Inside a mower's keypad, a silicone mat has to be pressed up against the housing's ceiling so that the bead round its edge keeps water out. Heights count from the top of the circuit board below: the mat's underside belongs at 7.55 mm and the ceiling is at 9.4. The mat is 22 x 85 mm and 1.4 mm thick, with four keys on its centre line 21 mm apart, each on a thin web 17 mm across that must move freely down to a switch 5 mm high. Four 2.9 mm screws come up through the board ±16 mm across and ±26 mm along from the mat's middle, into bosses up to 6.8 mm across that end 2 mm above the board. The part stays dry, holds its pressure for years, and is needed 150,000 times a year.

Lasting pressure is the whole job, so I want a stiff plastic that creeps little: PP with 30% glass, moulded in a simple two-plate tool.

The frame is a box open toward the board. Its 2.1 mm walls stand on the board and carry a 2 mm plate under the mat, and the tall walls keep that plate straight between the screws. Four 17 mm holes free the webs and let the keys reach their switches, with 4 mm of plate left between neighbours.

Round the top, a low fence makes a recess 0.2 mm larger than the mat on each side. It places the mat while everything is still upside down in assembly. The fence ends 0.65 mm below the ceiling, so the bead meets it first.

Four ears, 2 mm thick, fill the space between board and bosses. The screws clamp them there, which fixes the height and so the squeeze, however hard they are tightened.

The model, in CadQuery:

```python
"""Key frame. It stands on the display board, whose screws pass its ears and press the mat against the lid.

z counts from the ground under the mower: the board's top is at 230.6. The mat's middle is at x = -16, y = 0.
"""

import cadquery as cq

TUB_WALL = 3.5
DRAFT = 1.0
BOARD_T = 1.6
SIDES = (-1, 1)  # left, right
SMALL_CLEAR = 3.3
PLATEAU_Z = 246
FASCIA_T = 2.5
POD_TOP_Z = PLATEAU_Z - FASCIA_T
POD_ROOF = POD_TOP_Z - TUB_WALL
KEY_X = -16
KEY_PITCH = 21
KEYS = 4
MAT_L = 22
MAT_W = 85
MAT_T = 1.4
WEB_D = 17
BEAD_H = 1.0
BEAD_SQUEEZE = 0.55
MAT_Z = POD_ROOF + BEAD_SQUEEZE - BEAD_H - MAT_T
FRAME_T, FRAME_FENCE = 2, 1.3
FRAME_EARS = [(KEY_X + sx * 16, sy * 26) for sx in SIDES for sy in SIDES]
DISPLAY_Z = 229


def pad(at, length, width, radius, root, tip, draft=DRAFT):
    """A rounded rectangle along z, of that size at its root."""
    profile = cq.Sketch().rect(length, width).vertices().fillet(radius)
    return (
        cq.Workplane("XY", origin=(at[0], at[1], root))
        .placeSketch(profile)
        .extrude(tip - root, taper=draft)
    )


def key_places():
    return [(KEY_X, (k - (KEYS - 1) / 2) * KEY_PITCH) for k in range(KEYS)]


foot, length, width = DISPLAY_Z + BOARD_T, MAT_L + 2 * FRAME_FENCE + 0.6, MAT_W + 2 * FRAME_FENCE + 0.6
middle = (KEY_X, 0)

frame = pad(middle, length, width, 4.5, foot, MAT_Z + 1.2)
for ear in FRAME_EARS:
    frame = frame.union(pad(ear, 11, 9, 4, foot, foot + FRAME_T))

webs = (
    cq.Workplane("XY", origin=(0, 0, MAT_Z - FRAME_T))
    .pushPoints(key_places())
    .circle(WEB_D / 2)
    .extrude(FRAME_T)
)
screws = (
    cq.Workplane("XY", origin=(0, 0, foot))
    .pushPoints(FRAME_EARS)
    .circle(SMALL_CLEAR / 2)
    .extrude(FRAME_T)
)

result = (
    frame
    .cut(pad(middle, length - 2 * FRAME_T - 0.2, width - 2 * FRAME_T - 0.2, 2.4, foot, MAT_Z - FRAME_T))
    .cut(pad(middle, MAT_L + 0.4, MAT_W + 0.4, 3.2, MAT_Z + 1.2, MAT_Z))
    .cut(webs)
    .cut(screws)
)
```
